A racing drone's propeller and rotor bell turn on this shaft at 28,000 rpm. Heights are from the motor's mounting face, in mm. Two 684 bearings, bore 4 and inner ring 5.6 across, sit at 2.5 to 6.5 and 10 to 14. The bell, with a bore of 5.00, occupies 16.3 to 19 and must turn with the shaft. A propeller for an M5 shaft, 7 thick, follows, and then an M5 nut 5.6 high. Below the lower bearing an O-ring of 1 mm cord, a washer and an M2.5 screw retain the rotor and take up play. The pilot must be able to pull the rotor out by hand once that screw is off. Lift is 16 N and torque 0.2 N m; in a crash, count on 200 N sideways at the nut. 6,000 a year, used outdoors.

The crash load rules. Where the journal leaves the upper bearing, 200 N at the middle of the nut gives 200 x 14.8 / 6.24 mm³ = 474 MPa. I allow 510 for stainless 420, hardened and tempered tough, so the margin is small. The shaft is turned, and its seats are ground after hardening.

The journal meets its shoulder just where this stress peaks. A sharp corner there would be the worst notch, and a grinding wheel can't cut one. So the corner has a radius of 0.08 mm, and at most 0.1 as ground, which the bearing's own corner clears. The 474 MPa leaves out the notch that remains: so small a radius raises the stress at its surface about 2.4 times, to some 1,140 MPa, so a full crash load can yield the steel there. The tough temper is meant to bear that locally, but repeated hard crashes could still start a crack. An undercut won't do: only 0.1 mm deep, it would leave 3.79 mm and raise the stress to 200 x 14.8 / 5.34 mm³ = 554 MPa.

The journal is 3.99 mm, a slip fit, so the rotor comes out by hand. A 5.2 mm shoulder touches only the bearing's inner ring. Above it a 7 mm flange backs the bell, whose seat is ground to 5.02 for the press fit. The M5 end reaches 32 mm, 0.4 beyond the nut.

The lower end stops 0.8 mm below the bearing, so the washer squeezes the O-ring by 0.2 mm and preloads both bearings. It is tapped M2.5 to 4.5 mm. A 2.2 mm hole, 8 mm deep, lightens the top, where bending is small.

CAD program (build123d, mm):

```python
"""Motor shaft."""

from math import radians, tan
from build123d import *

TUBE_TOP = 14
BEARING_BORE = 4
JOURNAL_D = BEARING_BORE - 0.01  # a slip fit, so that the bell comes off by hand and the O-ring preloads the bearings
LEAD_IN = 0.3
DISH_Z = 16.3
SEAT_Z = 19
PROP_SHAFT, PRESS = 5, 0.02  # M5 propeller seat; the bell's seat is ground so much over its bore
SHAFT_END = 1.7
SHAFT_TOP = 32
SHOULDER_D, SHOULDER_H, FLANGE_D = 5.2, 0.5, 7
SHOULDER_FILLET = 0.08  # at most 0.1 as ground, to clear the upper bearing's own corner
HOLLOW_D, HOLLOW_DEPTH = 2.2, 8
END_SCREW, END_CORE, END_THREAD, END_DRILL = 2.5, 2.05, 4.5, 6
ON_BASE = (Align.CENTER, Align.CENTER, Align.MIN)


def outline(corners, plane=Plane.XY):
    """A polygon of corners (x, y, radius)."""
    with BuildSketch(plane, mode=Mode.PRIVATE) as sketch:
        turn = sum(a[0] * b[1] - a[1] * b[0] for a, b in zip(corners, corners[1:] + corners[:1]))
        Polygon(*[(x, y) for x, y, _ in (corners if turn > 0 else corners[::-1])], align=None)
        for x, y, r in corners:
            if r:
                fillet(sketch.vertices().sort_by_distance((x, y, 0))[0], r)
    return sketch.sketch


def section(points):
    """Half the section (radius, height) of a round piece."""
    return outline([(r, z, 0) for r, z in points], Plane.XZ)


def drilled(d, depth, z, way):
    """Half the section of a blind hole that starts at z, with the drill's point."""
    return section([(0, z), (d / 2, z), (d / 2, z + way * depth), (0, z + way * (depth + d / 2 / tan(radians(59))))])


SHAFT_LOWER = [(JOURNAL_D / 2 - LEAD_IN, SHAFT_END), (JOURNAL_D / 2, SHAFT_END + LEAD_IN), (JOURNAL_D / 2, TUBE_TOP), (SHOULDER_D / 2, TUBE_TOP), (SHOULDER_D / 2, TUBE_TOP + SHOULDER_H), (FLANGE_D / 2, TUBE_TOP + SHOULDER_H)]
SHAFT_UPPER = [(FLANGE_D / 2, DISH_Z), ((PROP_SHAFT + PRESS) / 2, DISH_Z), ((PROP_SHAFT + PRESS) / 2, SEAT_Z - LEAD_IN), (PROP_SHAFT / 2, SEAT_Z), (PROP_SHAFT / 2, SHAFT_TOP - 0.5), (PROP_SHAFT / 2 - 0.5, SHAFT_TOP)]

with BuildPart() as shaft:
    revolve(section([(0, SHAFT_END), *SHAFT_LOWER, *SHAFT_UPPER, (0, SHAFT_TOP)]), Axis.Z)
    fillet(shaft.edges().filter_by(GeomType.CIRCLE).sort_by_distance((JOURNAL_D / 2, 0, TUBE_TOP))[0], SHOULDER_FILLET)
    revolve(drilled(HOLLOW_D, HOLLOW_DEPTH, SHAFT_TOP, -1), Axis.Z, mode=Mode.SUBTRACT)
    revolve(drilled(END_CORE, END_DRILL, SHAFT_END, 1), Axis.Z, mode=Mode.SUBTRACT)
    with Locations((0, 0, SHAFT_END)):
        Cylinder(END_SCREW / 2, END_THREAD, align=ON_BASE, mode=Mode.SUBTRACT)

result = shaft.part
```
